Two of the four rotors on a 60 g toy quadcopter turn clockwise seen from above, and this is their propeller; 200,000 are needed a year. It goes straight on a motor shaft 1 mm in diameter that stands 5 mm out of the can. A cap on the can reaches 1.3 mm above the can's top. The propeller runs in a foam duct, 48 mm across at its narrowest. It should lift about 22 g at 36,000 rpm for no more than 1 mN m, stay on without glue, and come off for replacement. It hits furniture and fingers, so it should bend rather than splinter.

PP bends on impact and grips a shaft by its own spring, so I injection mould hub and two blades in one piece.

A diameter of 42 mm leaves 3 mm to the duct. The tips then run at 79 m/s. The pitch falls from 32° at the root to 13° at the tip, because the outer blade meets the air faster. The chord is widest, 8 mm, at 12 mm radius, with 6% camber for lift at a small angle. The thickness, 0.9 mm there, is about the least that PP fills at each radius.

The hub starts 1.6 mm above the can, 0.3 mm higher than the cap's highest point. Its bore is 0.95 ±0.03 mm, tight on the shaft over the whole band. It grips over 2.1 mm, behind a wide lead-in that finds the shaft. The gate sits in a dimple in the crown, so its stub doesn't stand proud.

CAD program (build123d, mm):

```python
"""Propeller A. Turns clockwise seen from above. Its origin lies on the shaft's axis at the hub's lower end, 1.6 mm above the can."""

import math
from build123d import *

DRAFT = 0.6
PROP_D = 42
HUB_D, HUB_H = 4.2, 5.8
HUB_LIFT = 1.6  # over the motor can
HUB_BORE = 0.95  # press fit on the 1 mm shaft
HUB_GRIP = 2.1  # length of that fit, behind a long lead-in
HUB_DIMPLE = (2, 0.9, 0.3)  # round the gate in its crown: across, across the gate, deep
BLADE_Z = 2.9
BLADE = [(1, 3.2, 1.2, 32), (3, 4.8, 1.1, 30), (6, 6.7, 1, 26), (9, 7.8, 0.95, 22), (12, 8, 0.9, 19), (15, 7.5, 0.85, 16), (18, 6.3, 0.85, 14), (19.8, 5.2, 0.8, 13), (20.7, 3.7, 0.75, 13), (PROP_D / 2, 2, 0.65, 13)]
CAMBER_R = 16  # of every section's mean line: 6% camber at the widest chord
AEROFOIL = [(0, 0), (0.02, 0.42), (0.08, 0.74), (0.2, 0.95), (0.35, 1), (0.55, 0.98), (0.75, 0.9), (0.9, 0.66), (1, 0.3)]
SHAFT_OUT = 5


def lean(height, angle=DRAFT):
    """How far a drafted wall moves in over its height."""
    return height * math.tan(math.radians(angle))


def polar(angle, r, across=0.0, z=0.0):
    c, s = math.cos(math.radians(angle)), math.sin(math.radians(angle))
    return round(r * c - across * s, 3), round(r * s + across * c, 3), round(z, 3)


def mean_line(along, pitch):
    """The point (y, z) of a clockwise blade's mean line that lies so far behind the middle of the chord."""
    y, z, _ = polar(-pitch, along, -along ** 2 / (2 * CAMBER_R))
    return y, BLADE_Z + z


with BuildPart() as blade:
    for r, chord, thick, pitch in BLADE:
        stations = [((share - 0.5) * chord, full * thick / 2) for share, full in AEROFOIL]
        line = [(*mean_line(along, pitch), half / math.cos(math.radians(pitch) + along / CAMBER_R)) for along, half in stations]
        outline = [(y, z + half) for y, z, half in line[::-1]] + [(y, z - half) for y, z, half in line[1:]]
        with BuildSketch(Plane.YZ.offset(r)):
            with BuildLine():
                add(Edge.make_spline([Vector(point) for point in outline], parameters=list(range(len(outline)))))
                Line(outline[-1], outline[0])
            make_face()
    loft()
deep, (dimple, gate, sunk) = SHAFT_OUT - HUB_LIFT, HUB_DIMPLE
with BuildPart() as prop:
    with BuildSketch(Plane.XZ) as hub:
        Polygon((HUB_BORE / 2 + 0.3, 0), (HUB_D / 2 - lean(BLADE_Z), 0), (HUB_D / 2, BLADE_Z), (HUB_D / 2 - lean(HUB_H - BLADE_Z), HUB_H), (0, HUB_H),
                (0, deep), (HUB_BORE / 2, deep), (HUB_BORE / 2, deep - HUB_GRIP), align=None)
        fillet(hub.vertices().sort_by_distance((HUB_D, HUB_H, 0))[0], 1.3)
        Polygon((gate / 2, HUB_H), (gate / 2 + 0.1, HUB_H - sunk), (dimple / 2 - 0.2, HUB_H - sunk), (dimple / 2, HUB_H), align=None, mode=Mode.SUBTRACT)
    revolve(axis=Axis.Z)
    with PolarLocations(0, 2):
        add(blade.part)

result = prop.part
```
